The elbow housing of an outdoor robot arm has an opening through which a servo and its belt are fitted, and this cover closes it against rain and dust. The opening's flat rim is about 245 mm long and 168 wide, and 7 mm broad. Four M4 threads, 10 mm deep, lie 42 and 198 mm from its back end, the first pair 50 mm and the second 62 mm to either side of the middle. A rubber gasket on the rim is to be squeezed from 1 to 0.8 mm. Nothing inside comes above the rim. The cover moves with the elbow, so its mass loads the shoulder, and it must stand knocks. Forty a year are required.

Mass and knocks together point to a thin aluminium shell. At 40 a year a sand casting in A356, over one core, costs little in patterns. The foundry heat-treats it to T6.

The wall is 4.5 mm at the sides and on top, and about 6 at the ends and round the shoulders. A flat lid of 4.5 mm would flex between four screws, so the cover is a dome, about 53 mm high, which also sheds water. Its levels keep the shape of the housing's rim, and it narrows toward the top, so it leaves the sand.

The screws sit low, in notches 13 mm wide that open to the sides for the driver. Under each head 8 mm of solid metal goes down to the rim, so the squeeze doesn't bend the shell. An M4 x 16 then has about 7 mm of thread.

The rim is cast with 2 mm of stock and milled flat for the gasket. The screw seats are milled in the second set-up.

The part in CadQuery (millimetres):

```python
"""Elbow cover."""

import math
import cadquery as cq

CLEARANCE = {3: 3.4, 4: 4.5, 5: 5.5, 6: 6.6, 8: 9, 10: 11, 12: 13.5, 16: 17.5}  # ISO 273, medium
COUNTERBORE = {3: 6.5, 4: 8, 5: 10, 6: 11, 8: 15, 10: 18, 12: 20, 16: 28}
DRAFT = 1.5  # of the housing, in degrees
ELBOW_ROWS = [(-120, 62, 104, -44, 44, 3), (-86, 48, 158, -66, 66, 3.2), (-40, 28, 218, -80, 80, 3.5), (0, 12, 243, -86, 86, 3.5), (57, -6, 243, -88, 88, 3.5),
              (100, -18, 233, -88, 88, 3.3), (147, -5, 217, -88, 88, 3), (185, 10, 199, -86, 86, 2.5), (220, 18, 182, -82, 82, 2)]
SEAM_ANGLE = 139
SEAM_R = 120
SEAM_SCREWS = [(u, side * z) for u, z in ((14, 50), (170, 62)) for side in (-1, 1)]  # along the seam, across
ELBOW_COVER_LEVELS = [((-28, -2), (217, -2), 84), ((-27, 7), (212, 9), 83), ((-20, 19), (202, 22), 80), ((-9, 31), (187, 38), 74), ((3, 38), (171, 48), 63), ((20, 43), (150, 53), 47)]  # its ends (along the seam, high), half its width
COVER_WALL, COVER_STOCK, ELBOW_COVER_SEAT, ELBOW_NOTCH = 4.5, 2, 8, 13  # the cover is cast, with stock on its rim and screw seats
SIDES = (-1, 1)


def polar(r, angle, at=(0, 0)):
    return at[0] + r * math.cos(math.radians(angle)), at[1] + r * math.sin(math.radians(angle))


def section(x, y0, y1, z0, z1, n, slope):
    """The outline across X at x: y0 to y1 wide at height 0, z0 to z1 high. n: 2 an ellipse, 6 nearly square. Both halves lean in from the middle by slope."""
    y, half, edges = (y0 + y1) / 2, (y1 - y0) / 2, []
    for high in (z1, z0):
        lean = min(slope * abs(high), 0.6 * half)
        turns = [k * math.pi / 400 for k in range(401)]
        rise = [abs(math.sin(t)) ** (2 / n) if 0 < k < 400 else 0 for k, t in enumerate(turns)]
        fine = [cq.Vector(x, y + (half - lean * r) * math.copysign(abs(math.cos(t)) ** (2 / n), math.cos(t)), high * r) for t, r in zip(turns, rise)]
        run = [0]
        for a, b in zip(fine, fine[1:]):
            run.append(run[-1] + (b - a).Length)
        points = [fine[0]]
        for k in range(1, 12):
            s = run[-1] * k / 12
            i = max(j for j, length in enumerate(run) if length <= s)
            points.append(fine[i] + (fine[i + 1] - fine[i]) * ((s - run[i]) / (run[i + 1] - run[i])))
        points.append(fine[-1])
        ways = [cq.Vector(0, -lean, way * high).normalized() * (run[-1] / 12) for way in (1, -1)]
        edges.append(cq.Edge.makeSpline(points, tangents=ways, parameters=list(range(13)), scale=False))
    return cq.Wire.assembleEdges(edges)


def even(rows):
    """Rows at even steps, on curves that pass through the given ones and never overshoot them."""
    steps = [math.hypot(b[0] - a[0], max(abs(v - u) for u, v in zip(a[1:5], b[1:5]))) for a, b in zip(rows, rows[1:])]
    rates = [[(v - u) / h for u, v in zip(a, b)] for a, b, h in zip(rows, rows[1:], steps)]
    slopes = [rates[0], *([2 * p * q / (p + q) if p * q > 0 else 0 for p, q in zip(a, b)] for a, b in zip(rates, rates[1:])), rates[-1]]
    out, count = [], min(max(round(sum(steps) / 20), 10), 40)
    for i in range(count):
        s, k = i * sum(steps) / (count - 1), 0
        while k < len(steps) - 1 and s > steps[k]:
            s, k = s - steps[k], k + 1
        t, h = s / steps[k], steps[k]
        out.append([(1 + 2 * t) * (1 - t) ** 2 * a + t * (1 - t) ** 2 * h * p + t * t * (3 - 2 * t) * b + t * t * (t - 1) * h * q for a, b, p, q in zip(rows[k], rows[k + 1], slopes[k], slopes[k + 1])])
    return out


def sculpted(rows):
    """A smooth solid along X through rows (x, y0, y1, z0, z1, n)."""
    rows = even(rows)
    sections = []
    for k, row in enumerate(rows):
        a, b = rows[max(k - 1, 0)], rows[min(k + 1, len(rows) - 1)]
        steep = min(math.hypot(1, max(abs(b[1] - a[1]), abs(b[2] - a[2])) / (b[0] - a[0])), 4)
        sections.append(section(*row, math.tan(math.radians(DRAFT)) * steep))
    return cq.Solid.makeLoft(sections)


SEAM_OUT = (*polar(1, SEAM_ANGLE), 0)
SEAM = cq.Plane(origin=(*polar(SEAM_R, SEAM_ANGLE), 0), xDir=(*polar(1, SEAM_ANGLE - 90), 0), normal=SEAM_OUT)


def elbow_rim():
    """The housing's outline where the seam cuts it."""
    shell = sculpted(ELBOW_ROWS).moved(SEAM.location.inverse)
    halves = shell.split(cq.Face.makePlane())
    return cq.Workplane(obj=halves).solids(">Z").faces("|Z").val().outerWire()


ELBOW_RIM = elbow_rim()


def elbow_dome(wall=0):
    """A loft through levels that each have the shape of the housing's rim; with wall, the room inside it."""
    box, top, sections = ELBOW_RIM.BoundingBox(), ELBOW_COVER_LEVELS[-1], []
    rim = [ELBOW_RIM.positionAt(k / 28) for k in range(28)]
    for level in ELBOW_COVER_LEVELS:
        back, front = (cq.Vector(u - way * 1.3 * wall, 0, z - wall * max(z, 0) / end[1]) for (u, z), end, way in zip(level[:2], top, SIDES))
        points = [back + (front - back) * ((p.x - box.xmin) / box.xlen) - cq.Vector(0, (level[2] - wall) * p.y / box.ymax, 0) for p in rim]
        edge = cq.Edge.makeSpline(points, periodic=True, parameters=list(range(len(points) + 1)))
        sections.append(cq.Wire.assembleEdges([edge]))
    return cq.Workplane(obj=cq.Solid.makeLoft(sections))


def elbow_notches(wall=0):
    """The screws sit in notches, which are open to the sides."""
    w, floor = ELBOW_NOTCH + 2 * wall, -COVER_STOCK - 1 if wall else ELBOW_COVER_SEAT + COVER_STOCK
    return (
        cq.Workplane("XY", origin=(0, 0, floor))
        .pushPoints([(u, v + math.copysign(20, v)) for u, v in SEAM_SCREWS])
        .placeSketch(cq.Sketch().rect(w, 40 + w).vertices().fillet(w / 2 - 0.5))
        .extrude(60, taper=-2)
    )


def elbow_cover_body(wall=0):
    """The cover as it is cast, but solid; with wall, its core."""
    return elbow_dome(wall).cut(elbow_notches(wall))


def make_elbow_cover():
    """Its milled rim is z = 0, with the dome upward. X runs from back to front along the middle; the rim's back end is at x = -28."""
    stock = cq.Workplane("XY").box(600, 400, 100, centered=(True, True, False)).translate((0, 0, -100))
    return (
        elbow_cover_body()
        .cut(elbow_cover_body(COVER_WALL))
        .cut(stock)
        .copyWorkplane(cq.Workplane("XY", origin=(0, 0, ELBOW_COVER_SEAT + COVER_STOCK)))
        .pushPoints(SEAM_SCREWS)
        .cboreHole(CLEARANCE[4], COUNTERBORE[4], COVER_STOCK, ELBOW_COVER_SEAT + COVER_STOCK)
    )


result = make_elbow_cover()
```
